We need a combined foot and bumper for each motor of a quadcopter, 40,000 a year. Heights are from the ground, distances from the motor's axis.

The motor stands on a 6 mm thick pad, underside at 19. The pad's two outer sides, 15 mm from the axis, meet square with an 8 mm radius. Tie bars run inward along them, 9 to 15 mm out. Four M3 x 12 screws come up on a 16 mm circle, at 45° to the arm, into a 21 mm base 3.5 mm thick. The 29 mm bell spins from 31.5 to 42, and the propeller passes at 44. The leads leave inward.

An antenna wire, 4.1 mm at its tip, passes at height 13, 13 mm out along either tie bar. The part slides on along a tie bar before the motor is fitted. It takes 57 N landings and 100 N knocks, in wet grass.

Landings and knocks should be soaked up before they reach the frame, so this is moulded in TPU. A pocket 6.2 mm high slides over the pad and both bar ends, with 0.2 mm of side play and a lead-in at the mouth.

Soft plastic would creep under the screws. Their holes are 4.42 mm, to take pressed-in steel sleeves through the 2.5 mm floor. A head seated on a 0.5 mm flange there lets a 12 mm screw reach 3 mm into the motor.

Above the pad a shield wraps the outer half of the bell. Its bore starts at 32 mm, which leaves the bell 1.5 mm, and opens upward with 1° of draft. It stops at 42, below the blades. The prow is 6.6 mm thick at the shield's foot, where knocks land; that costs cooling time. The foot below is cored from its sole. Two crossing 4.4 mm channels take the antenna wire along either bar.

The model, in build123d:

```python
"""Guard. About the motor's axis, +x out along the arm. It slides over the motor pad and both brace ends."""

import math
from build123d import *

LOW = (Align.CENTER, Align.CENTER, Align.MIN)
HIGH = (Align.CENTER, Align.CENTER, Align.MAX)
SIDES = (1, -1)
DIAGONAL = math.sqrt(0.5)
GAP = 0.2
DRAFT = 1
MOTOR_XY = 82
BOTTOM_T = 3
ARM_T = 6
BOTTOM_Z = 16
ARM_Z = BOTTOM_Z + BOTTOM_T
DECK_Z = ARM_Z + ARM_T
BRACE_OUT = 15
LAP_FROM = -12
PAD_TIP_R = 8
MOTOR_PCD = 16
MOTOR_BASE_D = 21
MOTOR_HOLES = [(s * MOTOR_PCD / 2 * DIAGONAL, t * MOTOR_PCD / 2 * DIAGONAL) for s in SIDES for t in SIDES]
BELL_D = 29
GUARD_FLOOR, GUARD_WIDEST, GUARD_DECK, GUARD_TOP = 16.5, 18.3, 28.3, 42
FOOT_ROWS = [(0, (14.4, 1), (14, 2.8), (12.2, 3.9), (9.5, 4.2), (7.8, 3.8), (7.2, 3.1), (7, 2)),
             (3.7, (16.6, 1), (15.9, 3.3), (13.1, 4.9), (9.3, 5.2), (7.3, 4.8), (6.6, 4.1), (6.3, 2.7)),
             (7.3, (19, 1.1), (17.9, 3.9), (14.2, 7.1), (9.1, 8.6), (6.3, 8.3), (5.4, 7.4), (4.9, 4.8)),
             (10.5, (21.3, 1.2), (19.5, 4.1), (15.4, 10.5), (9.1, 14.4), (5.2, 14.4), (4, 13.5), (2.8, 8.9)),
             (14, (22.8, 1.3), (20.6, 4.3), (16.5, 12.5), (9.3, 18.4), (4.3, 19), (2.9, 18.5), (0, 12.4)),
             (GUARD_WIDEST, (23.2, 1.3), (20.9, 4.4), (16.9, 13.2), (9.4, 19.9), (4, 20.9), (2.4, 20.8), (-4.2, 14.2))]
SHIELD_ROWS = [FOOT_ROWS[-1],
               (GUARD_DECK, (22.6, 1.2), (20.3, 4.2), (16.3, 12.5), (9.1, 19), (4, 20.6), (2.5, 20.5), (-4, 14)),
               (GUARD_TOP + 1, (21.6, 1), (19.5, 3.8), (15.3, 11.1), (8.2, 16.8), (4, 19.8), (2.7, 19.9), (-3.6, 13.6))]
SHIELD_BACK, SHIELD_ROOT, SHOULDER_R, GUARD_CHAMFER, BEVEL_STATIONS = -5.4, 2.5, 9.5, 1, 20  # the shield ends square to each brace
GUARD_BORE, EAR_END, EAR_IN, EAR_CORNER_X = BELL_D + 3, -13, 7, 4
GUARD_TRAY = [(0, 12), (-4, 11.5, 3), (-11.5, 7, 4)]  # under the inner motor screws
POCKET_H, LEAD_IN = ARM_T + GAP, 0.6
SCOOP_ALONG, SCOOP_H = -3.5, 5.6  # the hollow beside each channel's mouth
FOOT_CORE_X, FOOT_CORE_D = 10.8, 3.4  # the foot is cored from its sole
SLEEVE_D = 4.5
SLEEVE_L = ARM_Z - GUARD_FLOOR
FLANGE_D = 6
SLEEVE_HOLE, FLANGE_WELL = SLEEVE_D - 0.08, FLANGE_D + 2 * GAP
DIPOLE_Y, DIPOLE_Z, CHANNEL_D = 95, 13, 4.4


def outline(corners):
    """A face through corners (x, y, radius)."""
    with BuildSketch() as face:
        Polygon(*[c[:2] for c in corners], align=None)
        for x, y, *radius in corners:
            if radius and radius[0]:
                fillet(face.vertices().sort_by_distance((x, y, 0))[0], radius[0])
    return face.sketch


def about_x(half):
    return half + [(x, -y, *rest) for x, y, *rest in reversed(half)]


def turned(a, b, *rest):
    """From a brace's axes to an arm's."""
    return ((a + b) * DIAGONAL, (b - a) * DIAGONAL, *rest)


def at_height(z):
    return Plane.XY.offset(z)


def lean(height):
    """How far the draft moves a wall over this height."""
    return abs(height) * math.tan(math.radians(DRAFT))


def pad_edge(play=0.0):
    """Half the outline of an arm's motor pad, about the motor's axis."""
    return [turned(BRACE_OUT + play, BRACE_OUT + play, PAD_TIP_R), turned(LAP_FROM, BRACE_OUT + play, 0 if play else 1)]


def guard_pocket():
    """The room for the motor pad and the two brace ends."""
    tip, far = pad_edge(GAP)[0], turned(-30, BRACE_OUT + GAP)
    return outline([(tip[0], 0, tip[2]), far, (far[0] - 20, 0), (far[0], -far[1])])


def guard_mouth():
    """What comes off under the ears' roofs, so that they ride up on the pad."""
    out, far = BRACE_OUT + GAP, -60
    with BuildPart() as mouth:
        for z, back in ((ARM_Z + POCKET_H, 2 * LEAD_IN), (ARM_Z + POCKET_H + LEAD_IN, 0)):
            end, inner = EAR_END + 0.4 + back, EAR_IN + 0.1 + back
            with BuildSketch(at_height(z)):
                add(outline(about_x([turned(*c) for c in [(0, inner), (end, inner), (end, out), (far, out)]])))
        loft(ruled=True)
    return mouth.part


def channel_scoop():
    """The hollow under an ear, beside the channel's mouth."""
    with BuildPart() as scoop:
        with BuildSketch(Plane(turned(SCOOP_ALONG, DIPOLE_Y - MOTOR_XY, DIPOLE_Z + (SCOOP_H - CHANNEL_D) / 2 - GAP), x_dir=(1, 1, 0), z_dir=(-1, 1, 0))):
            with Locations((SCOOP_H, 0)):
                SlotCenterToCenter(2 * SCOOP_H, SCOOP_H)
        extrude(amount=60)
    return scoop.part


def dipole_channel(side):
    """The plane across one of a guard's two channels; its normal points toward the corner."""
    u, v = turned(0, DIPOLE_Y - MOTOR_XY)
    return Plane((u, side * v, DIPOLE_Z), z_dir=(1, -side, 0))


def guard_section(flat, facet, middle, end, *ear):
    with BuildSketch() as section:
        with BuildLine():
            Polyline((flat[0], 0), flat, facet)
            ThreePointArc(facet, middle, end)
            Polyline(end, *ear, (ear[-1][0], 0))
            mirror(about=Plane.XZ)
        make_face()
    return section.sketch


def over_guard():
    """What comes off above one ear, and leaves the shield a round shoulder."""
    with BuildPart() as waste:
        with BuildSketch(Plane.XZ.rotated((0, 0, -45))):
            add(outline([(-30, GUARD_DECK), (SHIELD_BACK, GUARD_DECK, SHIELD_ROOT), (SHIELD_BACK + 0.5, GUARD_TOP, SHOULDER_R), (30, GUARD_TOP), (30, 50), (-30, 50)]))
        extrude(amount=30, both=True)
        split(bisect_by=Plane.XZ, keep=Keep.BOTTOM)
    return waste.part


def rim_bevel(rim):
    """The chamfer along one side of the guard's rim, from the ear over the shoulder to the prow."""
    places = [rim @ (k / BEVEL_STATIONS) for k in range(BEVEL_STATIONS + 1)][::1 if (rim @ 0).X < (rim @ 1).X else -1]
    places = [places[0] * 2 - places[1], *places, places[-1] * 2 - places[-2]]
    with BuildPart() as bevel:
        for before, here, after in zip(places[:1] + places, places, places[1:] + places[-1:]):
            along = (after - before).normalized()
            up = along.cross(Vector(1, 1, 0)).normalized()
            with BuildSketch(Plane(here, x_dir=up.cross(along), z_dir=along)):
                Polygon((-GUARD_CHAMFER - 0.5, 0.5), (0.5, -GUARD_CHAMFER - 0.5), (0.8, 0.8), align=None)
        loft()
    return bevel.part


with BuildPart() as guard:
    # The shield round the outer half of the bell, which runs out in an ear over each brace; then knee and foot
    for rows in (SHIELD_ROWS, FOOT_ROWS):
        for z, *points in rows:
            with BuildSketch(at_height(z)):
                add(guard_section(*points))
        loft()
    add(over_guard(), mode=Mode.SUBTRACT)
    mirror(over_guard(), about=Plane.XZ, mode=Mode.SUBTRACT)
    tops = [e for f in guard.faces().filter_by(GeomType.BSPLINE, reverse=True) if f.center().Z > GUARD_DECK - GAP for e in f.edges()]
    bevel = rim_bevel(Wire([e for e in tops if tops.count(e) == 1 and e.center().X > EAR_CORNER_X and e.center().Y > GAP]))
    add(bevel, mode=Mode.SUBTRACT)
    mirror(bevel, about=Plane.XZ, mode=Mode.SUBTRACT)
    # The tray under the pad
    with BuildPart() as tray:
        with BuildSketch(at_height(GUARD_FLOOR)):
            add(outline(about_x(GUARD_TRAY)))
        extrude(amount=SLEEVE_L)
        chamfer(tray.edges().group_by(Axis.Z)[-1], LEAD_IN)
    # Room for the bell, the motor's base and wires, the pad and the brace ends
    for z, d in ((GUARD_DECK, GUARD_BORE), (DECK_Z, MOTOR_BASE_D + 1)):
        with Locations((0, 0, z)):
            Cone(d / 2, d / 2 + lean(GUARD_TOP), GUARD_TOP, align=LOW, mode=Mode.SUBTRACT)
    with BuildSketch(at_height(DECK_Z)):
        add(outline(about_x([turned(0, EAR_IN), turned(2 * EAR_END, EAR_IN)])))
    extrude(amount=ARM_T, mode=Mode.SUBTRACT)
    with BuildSketch(at_height(ARM_Z)):
        add(guard_pocket())
    extrude(amount=POCKET_H, mode=Mode.SUBTRACT)
    add(guard_mouth(), mode=Mode.SUBTRACT)
    # Motor screws, the core in the foot, and the two crossing dipole channels
    with Locations(*[(u, v, GUARD_FLOOR) for u, v in MOTOR_HOLES]):
        Cylinder(SLEEVE_HOLE / 2, SLEEVE_L, align=LOW, mode=Mode.SUBTRACT)
        Cone(FLANGE_WELL / 2 + lean(GUARD_FLOOR), FLANGE_WELL / 2, GUARD_FLOOR, align=HIGH, mode=Mode.SUBTRACT)
    with Locations((FOOT_CORE_X, 0)):
        Cone(FOOT_CORE_D / 2, FOOT_CORE_D / 2 - lean(GUARD_FLOOR), GUARD_FLOOR, align=LOW, mode=Mode.SUBTRACT)
    with Locations(*[dipole_channel(s) for s in SIDES]):
        Cylinder(CHANNEL_D / 2, 60, mode=Mode.SUBTRACT)
    add(channel_scoop(), mode=Mode.SUBTRACT)
    mirror(channel_scoop(), about=Plane.XZ, mode=Mode.SUBTRACT)

result = guard.part
```
